To let a classroom robot beep, a small sounder is driven through a resistor from a controller output at about 3 V and 5 mA. It stands on a 1.6 mm board in two 0.8 mm holes, 7.6 mm apart, and is soldered from below; a jumper header, 5 mm long and 2.5 mm wide, stands beside it, parallel to the line of the holes, with its centre 8.5 mm along that line from the sounder's and 3.6 mm to one side. Used indoors and handled by children, it is needed 500 times a year.

At 5 mA a piezo element is the fitting sound source, and it needs a closed case with one opening. The case is a plain moulded PBT cylinder, which withstands the soldering of its pins.

It is 11.6 mm in diameter and 8.5 mm high. The radius of 5.8 mm covers both pins, which stand 3.8 mm from the centre, and still clears the header. A 2 mm hole in the middle of the top lets the sound out, where nothing on the board covers it. The top edge is rounded by 0.5 mm for fingers.

The two 0.6 mm pins reach 3 mm below the case. That leaves 1.4 mm under the board for the solder joint.

It is bought as a finished 3 V piezo buzzer with this outside and pin spacing, its element and chamber already inside, instead of moulding 500 cases a year. The program only shows the room that it takes: there the case is solid and the sound hole ends blind 2.5 mm down, so a part made from it would be silent.

CAD program (FreeCAD, mm):

```python
"""Buzzer, bought finished: only its outside, without the chamber and the piezo element."""

import FreeCAD as App
import Part
from FreeCAD import Vector

LEG_L = 3  # legs end this far under the board's top
BUZZER_D, BUZZER_H, BUZZER_PITCH = 11.6, 8.5, 7.6


def rod(d, z0, z1, x=0):
    """Upright cylinder from z0 to z1."""
    return Part.makeCylinder(d / 2, z1 - z0, Vector(x, 0, z0))


buzzer = rod(BUZZER_D, 0, BUZZER_H)
top_edges = [e for e in buzzer.Edges if e.CenterOfMass.z > BUZZER_H - 0.01]
buzzer = buzzer.makeFillet(0.5, top_edges)
buzzer = buzzer.cut(rod(2, BUZZER_H - 2.5, BUZZER_H))
legs = [rod(0.6, -LEG_L, 0, x) for x in (-BUZZER_PITCH / 2, BUZZER_PITCH / 2)]
buzzer = buzzer.multiFuse(legs).removeSplitter()

result = buzzer
Part.show(result)
```
